Keep spray and dust out of an electronics box on a paddy robot. Its side opening is closed by a removable 1.5 mm sheet panel, and we need the seal between the two.

Measure from the lower front corner of the box's side face, which is 396 mm long and 288.5 mm high. A flat rim runs round it: 40 mm wide at the front, 30 at the bottom, 24 at the rear and at the top. With the panel screwed down, the gap between rim and panel is 2 mm.

M5 screws pass through at (22, 16), (135, 16), (270, 16), (22, 145) and (22, 268). There are none along the top; a rib stiffens the panel there, just inside the rim. At the rear the panel is bent round the corner, and four M5 screws hold it to the box's rear wall.

The panel comes off often, and the seal must stay on the box. Expect sun, heat and washing down. Both sides of the robot use it: 40 a year.

A thin panel with few screws can't press hard, so the seal must be soft: closed-cell EPDM foam, which takes up no water and stands sun. At 3 mm thick it is squeezed by a third in the 2 mm gap.

It is one closed frame, 389 × 283 mm, cut by laser, so no corner has a joint that could leak. It is glued to the box's rim and stays there when the panel comes off.

The band is 32 mm wide at the front and 24 mm at the bottom, where it has to surround the screws. The five holes of 5.5 mm leave at least 9 mm of foam on each side. At the rear and top no screw passes through, and about 15 mm is enough. A narrow band also needs less force, which suits the top edge, and it stays clear of the panel's rib. The piece is flat and the same from both faces, so it fits left and right.

The model, in build123d:

```python
"""Panel gasket. The lower front corner of the box's side face lies at x = -50, y = 610; x runs rearward, y up."""

import math
from build123d import *

SKIN, PANEL = 1.5, 1.5  # thickness of the covers, and of the other sheet
SEAM_X = -50
BODY_REAR = 349
DECK_Z = 610
ROOF_Z = 900
DECK_REAR = BODY_REAR - SKIN - PANEL
DECK_LIP = 30
FOAM_T = 3
FRAME_W = 24
COVER_LOW, COVER_HIGH = [(x, 626) for x in (-28, 85, 220)], [(-28, z) for z in (755, 878)]
CLEAR = {3: 3.4, 4: 4.5, 5: 5.5, 6: 6.6, 8: 9, 10: 11, 12: 13.5}
Z = Vector(0, 0, 1)


def less(a, b):
    return a[0] - b[0], a[1] - b[1]


def box(x0, y0, x1, y1):
    return [(x0, y0), (x1, y0), (x1, y1), (x0, y1)]


def outline(points, r=0, holes=(), slots=(), windows=()):
    """A flat shape. A point may name its own corner radius; holes are (x, y, d), slots (x, y, travel, d, angle), windows outlines."""
    radius = {p[:2]: p[2] if len(p) > 2 else r for p in map(tuple, points)}
    corners = list(radius)
    if sum(a[0] * b[1] - a[1] * b[0] for a, b in zip(corners, corners[1:] + corners[:1])) < 0:
        corners.reverse()
    with BuildSketch() as shape:
        Polygon(*corners, align=None)
        for size in sorted(set(radius.values()) - {0}):
            fillet([v for v in shape.vertices() if any(radius[c] == size and math.dist(c, (v.X, v.Y)) < 1e-4 for c in corners)], size)
        for x, y, d in holes:
            with Locations((x, y)):
                Circle(d / 2, mode=Mode.SUBTRACT)
        for x, y, travel, d, angle in slots:
            with Locations((x, y)):
                SlotCenterToCenter(travel, d, rotation=angle, mode=Mode.SUBTRACT)
        for window in windows:
            add(outline(window, 6), mode=Mode.SUBTRACT)
    return shape.sketch


def holes(d, places, origin=(0, 0)):
    return [(*less(p, origin), d) for p in places]


def plate(thick, *shape, **cuts):
    """A flat piece on z = 0."""
    with BuildPart() as part:
        extrude(outline(*shape, **cuts), thick, dir=Z)
    return part.part


BULKHEAD_LIP, BOX_TOP = 40, ROOF_Z - SKIN

opening = box(SEAM_X + BULKHEAD_LIP - 4, DECK_Z + DECK_LIP - 2, DECK_REAR - FRAME_W + 6, BOX_TOP - FRAME_W + 8)

result = plate(FOAM_T, box(SEAM_X + 4, DECK_Z + 4, DECK_REAR - 3, BOX_TOP - 1.5), 3, holes=holes(CLEAR[5], COVER_LOW + COVER_HIGH), windows=[opening])
```
